Sixty of these a year link the feet of a test rig's legs to its base. The shaft swivels in a housing, and its eye takes the leg's 25 mm pin. Datum: where pin and swivel axes cross; z along the swivel.

At the eye: a needle bearing 32 mm outside and 24 long, centred, and a thrust washer 44 × 1.5 mm on each side, all inside a fork slot 31.3 mm wide. The fork's cheeks swing up to z = 36.

In the housing, which begins at z = 65: a seal for a 40 mm shaft, z = 65 to 72; taper roller bearings of 30 mm bore with inner rings at z = 74 to 90 and 216.25 to 232.25; then an M30 × 1.5 lock nut, 10 mm wide. The front bearing carries at z = 77. The cover's floor is at z = 249.

Load square to the shaft: 5 kN at peaks, 11 kN in a rare overrun.

The eye overhangs the front bearing, so bending decides. At 11 kN the 30 mm journal sees 11,000 × 77 / 2,656 = 320 MPa. Plain C45 yields at about that, so the shaft is 42CrMo4, bought quenched and tempered. It is turned from bar, and the eye is then milled and bored.

The eye is a 60 mm ball with flats 30 mm apart. The washers are sunk 1 mm and stand 0.5 mm proud each side, which leaves 0.3 mm of play in the slot. The flats run to z = 48, clear of the cheeks. The shank is then a full 50 mm round and stops at z = 62, 3 mm short of the housing.

The step from 40 to 30 mm at z = 74 locates the front bearing. Peaks of 5 kN bring 5,000 × 74 / 2,656 = 139 MPa to its root again and again, and a sharp corner can treble that to about 420 MPa, enough to start a fatigue crack: in bar this thick the steel endures about 380 MPa, half of its 900 MPa strength less 15% for size and finish. So the root has a 0.8 mm radius. That lowers the factor to about 2.5 and the stress to 139 × 2.5 = 348 MPa, and still clears the 1 mm corner of the bearing's inner ring. The rear journal is 0.01 mm smaller than the front one, so the lock nut can draw that ring up to its setting. The shaft ends at z = 244, 5 mm short of the cover.

The model, in OpenSCAD:

```openscad
// Lower swivel shaft.

$fn = 96;
eps = 0.01;

LEAD_IN = 0.5;
HOUSING_Z = 65;
LENGTH = 170;
TAPER_BORE = 30;
TAPER_T = 17.25;
TAPER_B = 16;
SEAL_D = 40;  // DIN 3760 lip seal
SEAL_W = 7;
SEAL_GAP = 2;
REAR_SEAT = 20;
FRONT_JOURNAL = TAPER_BORE + 0.02;  // m5
REAR_JOURNAL = TAPER_BORE + 0.01;  // k5, light enough for the lock nut to draw the rear cone up to its setting
JOURNAL_ROOT = 0.8;  // against fatigue; clears the 1 mm corner of the bearing's inner ring
SWIVEL_NUT_H = 10;
EYE_R = 30;
EYE_W = 30;
SHANK_D = 50;
SHANK_END = 62;
EYE_FLAT_END = 48;
NEEDLE_OD = 32;
NEEDLE_L = 24;
NEEDLE_SHOULDER_D = 28;
NEEDLE_SEAT = NEEDLE_OD - 0.04;  // R7
THRUST_OD = 44;
THRUST_SUNK = 1;

CONE_Z = HOUSING_Z + SEAL_W + SEAL_GAP;
NUT_Z = HOUSING_Z + LENGTH - REAR_SEAT + TAPER_T;
SHAFT_END = NUT_Z + SWIVEL_NUT_H + 2;
SHANK_CHAMFER = 1;
END_CHAMFER = 1.2;

// Run-out of the lock nut's thread
relief_d = TAPER_BORE - 2.3;
relief_z = NUT_Z - 2;
relief_w = 3;

// The half section of the shaft as (r, z), from the ball up to the thread.
module shaft_steps() {
    ball_end = sqrt(pow(EYE_R, 2) - pow(SHANK_D, 2) / 4);
    ball_angle = asin(ball_end / EYE_R);
    ball_steps = 33;

    polygon(concat(
        [for (i = [0 : ball_steps])
            let (a = -90 + (90 + ball_angle) * i / ball_steps)
            EYE_R * [cos(a), sin(a)]],
        [
            [SHANK_D / 2, SHANK_END - SHANK_CHAMFER],
            [SHANK_D / 2 - SHANK_CHAMFER, SHANK_END],
            [SEAL_D / 2, SHANK_END],
            [SEAL_D / 2, CONE_Z - SHANK_CHAMFER],
            [SEAL_D / 2 - SHANK_CHAMFER, CONE_Z]
        ],
        [for (a = [270 : -7.5 : 180])
            [FRONT_JOURNAL / 2 + JOURNAL_ROOT, CONE_Z + JOURNAL_ROOT]
                + JOURNAL_ROOT * [cos(a), sin(a)]],
        [
            [FRONT_JOURNAL / 2, CONE_Z + TAPER_B],
            [REAR_JOURNAL / 2, CONE_Z + TAPER_B + 1],
            [REAR_JOURNAL / 2, NUT_Z - 1],
            [TAPER_BORE / 2, NUT_Z],
            [TAPER_BORE / 2, SHAFT_END - END_CHAMFER],
            [TAPER_BORE / 2 - END_CHAMFER, SHAFT_END],
            [0, SHAFT_END]
        ]
    ));
}

module turned_shaft() {
    rotate_extrude()
        difference() {
            shaft_steps();
            translate([relief_d / 2, relief_z])
                square([(SEAL_D - relief_d) / 2, relief_w]);
        }
}

// One flat of the eye, with the seat of its thrust washer.
module eye_flat() {
    translate([EYE_W / 2, -EYE_R, -EYE_FLAT_END])
        cube([EYE_R, 2 * EYE_R, 2 * EYE_FLAT_END]);
    translate([EYE_W / 2 - THRUST_SUNK, 0, 0])
        rotate([0, 90, 0])
            cylinder(h = THRUST_SUNK + eps, d = THRUST_OD);
}

module needle_bore() {
    rotate([0, 90, 0]) {
        translate([0, 0, -EYE_W / 2 - eps])
            cylinder(h = EYE_W + 2 * eps, d = NEEDLE_SHOULDER_D);
        translate([0, 0, -NEEDLE_L / 2])
            cylinder(h = (EYE_W + NEEDLE_L) / 2 + eps, d = NEEDLE_SEAT);
        translate([0, 0, EYE_W / 2 - THRUST_SUNK - LEAD_IN])
            cylinder(h = LEAD_IN + eps, r1 = NEEDLE_SEAT / 2, r2 = NEEDLE_SEAT / 2 + LEAD_IN + eps);
    }
}

difference() {
    turned_shaft();
    for (side = [0, 1])
        mirror([side, 0, 0])
            eye_flat();
    needle_bore();
}
```
